- Holds the two ball bearings through which a robot's outer leg link rides on the wheel's axle.
- Datum: the link's flat face, heights toward the wheel.
- Bearings: 5 x 9 x 3 with a 10.2 x 0.6 flange, spaced by a sleeve on the axle. One lies from 0 to 3, flange at 0, and is held endways. The other lies from 8 to 11, flange outermost, and must float.
- The link is 25 mm across here. It has a groove 11.6 to 14.4 mm in diameter and 1.2 deep, and takes 2.2 mm tapping screws, heads 4.2 mm, on a 19 mm circle.
- Turning screw heads on the wheel begin at 11.9.
- Load: up to 0.6 N m of tilt from a side knock; wheel speeds to 1,400 rpm.
- 800 a year, indoors.

Both bearings must line up, so they share one 9 mm through bore. It is cut in the same chucking as the mounting face, the flange's recess and the pilot ring. Acetal bar turns cleanly and is strong enough: 0.6 N m over 8 mm is 75 N a bearing. The second one has the shorter seat, from 8 to the bore's lead-in at 9.7, and 75 N on 9 x 1.7 mm is 4.9 MPa on average, far below the 60 or so at which acetal yields.

A 0.6 mm recess in the mounting face takes the first bearing's flange, and the link shuts it in. The cap ends at 10 mm, 0.4 short of the second flange, so that bearing floats and the two never fight endways.

A ring 12 to 14 mm across, 0.8 high, centres the cap in the link's groove. The flange is 24 mm across and 5 thick, with three screw holes drilled afterwards in a jig. Behind it the body drops to 14.5 mm, which just clears the screw heads and leaves a 2.75 mm wall round the bearings.

The part in CadQuery (millimetres):

```python
"""Bearing cap. z = 0 lies on the link's flat face and the wheel is toward -z, so heights toward the wheel are negative here. Both axle bearings sit in one through bore."""

import cadquery as cq

TAPPING_CLEAR = 2.5
LEAD_IN = 0.3
CAP_D, CAP_T, CAP_BREAK, CAP_HUB_D, CAP_PCD, CAP_SCREWS = 24, 5, 0.4, 14.5, 19, 3
CAP_PILOT = (12, 14, 0.8)                      # a ring that centres the cap in the link's groove
AXLE_BEARING, AXLE_BEARING_FLANGE, AXLE_SPACER, AXLE_FLOAT = (5, 9, 3), (10.2, 0.6), (5.05, 7, 5), 0.4      # MF95
AXLE_STACK = 2 * AXLE_BEARING[2] + AXLE_SPACER[2]
CAP_L, CAP_RECESS = AXLE_STACK - AXLE_BEARING_FLANGE[1] - AXLE_FLOAT, AXLE_BEARING_FLANGE[0] + 0.2


def turned(*profile):
    """A solid of revolution about z through (diameter, z) corners."""
    return cq.Workplane("XZ").polyline([(d / 2, z) for d, z in profile]).close().revolve(360, (0, 0), (0, 1))


(inside, outside, high), r, flange = CAP_PILOT, CAP_BREAK, AXLE_BEARING_FLANGE[1]
bore = AXLE_BEARING[1]

cap = turned(
    # pilot ring, rim and hub
    (CAP_RECESS, 0), (inside, 0), (inside, high), (outside - 2 * LEAD_IN, high), (outside, high - LEAD_IN), (outside, 0), (CAP_D - 2 * r, 0), (CAP_D, -r),
    (CAP_D, r - CAP_T), (CAP_D - 2 * r, -CAP_T), (CAP_HUB_D, -CAP_T), (CAP_HUB_D, r - CAP_L), (CAP_HUB_D - 2 * r, -CAP_L),
    # bearing bore with a lead-in at each mouth, then the flange recess
    (bore + 2 * LEAD_IN, -CAP_L), (bore, LEAD_IN - CAP_L), (bore, -flange - LEAD_IN), (bore + 2 * LEAD_IN, -flange), (CAP_RECESS, -flange),
)
cap = (
    cap.copyWorkplane(cq.Workplane("XY"))
    .polarArray(CAP_PCD / 2, 0, 360, CAP_SCREWS)
    .hole(TAPPING_CLEAR)
)

result = cap
```
